Three planet gears run on pins held at the front in a steel carrier; a second support is needed for the rear ends. Levels count back from the carrier's rear face. The planets are 32.8 mm across and, with their washers, fill the space down to 8.5. Their pins stand on a 55.2 mm circle at 80, 194.8 and 325.2°, with 3.98 mm tails from 8.5 to 10.3. The support is joined to the carrier at 20, 140 and 260°, by M3 screws on 39 mm and 4 mm dowels on 51 mm that reach 3.9 deep. A sun gear 25.6 mm across turns in the middle, and another carrier turns from 10.7 on. At peak each pin takes 1.7 kN, half of it at this end. We make 1,000 a year.

The support takes half of 140 N m, so 70 N m has to cross the planets' space to the carrier. I do it with three posts standing on a 1.8 mm ring, all in one piece: turned as a ring, then milled down to the posts.

Each post is 11 mm wide and 17 long, with round ends, and clears the nearest planet by 0.9 mm. It sees about 70 / (3 × 0.0225) = 1,040 N over a height of 8.5 mm, which bends it at some 35 MPa. That allows light 7075.

The ring is 69 mm outside, with a 27 mm bore that clears the sun by 0.7 mm all round, and stays 0.4 mm off the carrier behind. The dowels locate the cage and the M3 screws only clamp it. Its pin and dowel holes are reamed with its own carrier, and the two stay a pair.

The part in build123d (millimetres):

```python
"""Planet cage. z runs forward, and the carrier's rear face, from which the levels count back, lies at z = 41.7 (GEAR_TOP_Z)."""

import math
from build123d import *

EDGE = 0.2
LEAD = 0.3  # the dowel holes are so much deeper than the dowels reach
END_PLAY = 0.05  # at each thrust washer, set by choosing its thickness
PITCH = {2: 0.4, 2.5: 0.45, 3: 0.5, 4: 0.7}  # ISO metric coarse
DRILL_POINT = 118
DRILL_OVERRUN = 0.8  # a drill goes so far past its tap or reamer
REAM_STOCK = 0.1
MODULE = 0.8
SUN_TEETH, PLANET_TEETH, PLANETS = 30, 39, 3
RING_TEETH = SUN_TEETH + 2 * PLANET_TEETH
PIN_PCD = MODULE * (SUN_TEETH + PLANET_TEETH)
SHIM_T = 0.2
GEAR_TOP_Z = 41.7
CARRIER_TOP_Z = 47.8
NEEDLE_BEARING_L = 8  # width
PLANET2_W = NEEDLE_BEARING_L
PIN2_END_D = 4
PIN2_FILLET = 0.5
PLANET2_Z = GEAR_TOP_Z - SHIM_T - END_PLAY - PLANET2_W
CAGE_FACE_Z = PLANET2_Z - END_PLAY - SHIM_T
CAGE_T, CAGE_D, CAGE_BORE = 1.8, 69, 27
CAGE_Z = CAGE_FACE_Z - CAGE_T
MESH_STEP = 360 / (SUN_TEETH + RING_TEETH)  # a planet meshes with sun and ring at every such angle
PLANET2_AT = [80 + MESH_STEP * n for n in (0, 44, 94)]  # nearly even, and each pin well clear of the ten M2.5 threads in the carrier's front
POST_AT = [PLANET2_AT[0] + 360 / PLANETS * (k - 0.5) for k in range(PLANETS)]
POST_W, POST_SCREW_PCD, POST_DOWEL_PCD = 11, 39, 51
POST_THREAD = 6.2
POST_DOWEL_D, POST_DOWEL_L, POST_DOWEL_IN = 4, 12, 2


def spaced(pcd, angles, z=0, under=False):
    """Places on a pitch circle; under: on a face that looks to the rear."""
    return [Rot(0, 0, a) * Pos(pcd / 2, 0, z) * Rot(180 * under, 0, 0) for a in angles]


def corners(outline):
    """The (radius, z) points of an outline of (diameter, z) or (diameter, z, chamfer)."""
    plain, points = [Vector(p[0] / 2, p[1]) for p in outline], []
    for k, p in enumerate(outline):
        here, beside = plain[k], (plain[k - 1], plain[(k + 1) % len(plain)])
        points += [here + (q - here).normalized() * p[2] for q in beside] if len(p) > 2 else [here]
    return [(round(p.X, 4), round(p.Y, 4)) for p in points]


def half_section(outline):
    with BuildSketch(Plane.XZ) as sketch:
        with BuildLine():
            Polyline(corners(outline), close=True)
        make_face()
    return sketch.sketch


def ring_outline(bore, d, z0, z1, inside=None, outside=None):
    i, o = (inside,) if inside else (), (outside,) if outside else ()
    return [(bore, z0, *i), (d, z0, *o), (d, z1, *o), (bore, z1, *i)]


def point_length(d):
    return d / 2 / math.tan(math.radians(DRILL_POINT / 2))


def cut_hole(profile):
    """profile: (diameter, depth) from the mouth inward."""
    add(revolve(half_section([(0, 0), *((d, -h) for d, h in profile), *([(0, -profile[-1][1])] if profile[-1][0] else [])]), Axis.Z, mode=Mode.PRIVATE), mode=Mode.SUBTRACT)


def mouth_of(d, chamfer):
    return [(d + 2 * chamfer, 0), (d, chamfer)] if chamfer else [(d, 0)]


def through_hole(d, depth, chamfer=0):
    cut_hole([*mouth_of(d, chamfer), (d, depth)])


def blind_hole(d, depth, drill, chamfer=0, flat=False):
    """Tapped or reamed to depth, with the drill's run-out under it."""
    end = depth + DRILL_OVERRUN
    cut_hole([*mouth_of(d, chamfer), (d, depth), (drill, depth), (drill, end), *([] if flat else [(0, end + point_length(drill))])])


def tapped_hole(d, depth, chamfer=0, flat=False):
    blind_hole(d, depth, d - PITCH[d], chamfer, flat)


def dowel_hole(d, depth, chamfer=EDGE, flat=False, play=0):
    blind_hole(d + play, depth, d - REAM_STOCK, chamfer, flat)


POST_DOWEL_Z = CARRIER_TOP_Z + POST_DOWEL_IN - POST_DOWEL_L

with BuildPart() as cage:
    revolve(half_section(ring_outline(CAGE_BORE, CAGE_D, CAGE_Z, CAGE_FACE_Z)), Axis.Z)
    with BuildSketch(Plane.XY.offset(CAGE_FACE_Z)):
        with Locations(*spaced((POST_SCREW_PCD + POST_DOWEL_PCD) / 2, POST_AT)):
            SlotCenterToCenter((POST_DOWEL_PCD - POST_SCREW_PCD) / 2, POST_W)
    extrude(amount=GEAR_TOP_Z - CAGE_FACE_Z)
    with Locations(*spaced(POST_SCREW_PCD, POST_AT, GEAR_TOP_Z)):
        tapped_hole(3, POST_THREAD, EDGE)
    with Locations(*spaced(POST_DOWEL_PCD, POST_AT, GEAR_TOP_Z)):
        dowel_hole(POST_DOWEL_D, GEAR_TOP_Z - POST_DOWEL_Z + LEAD)
    with Locations(*spaced(PIN_PCD, PLANET2_AT, CAGE_FACE_Z)):
        through_hole(PIN2_END_D, CAGE_T, PIN2_FILLET)

result = cage.part
```
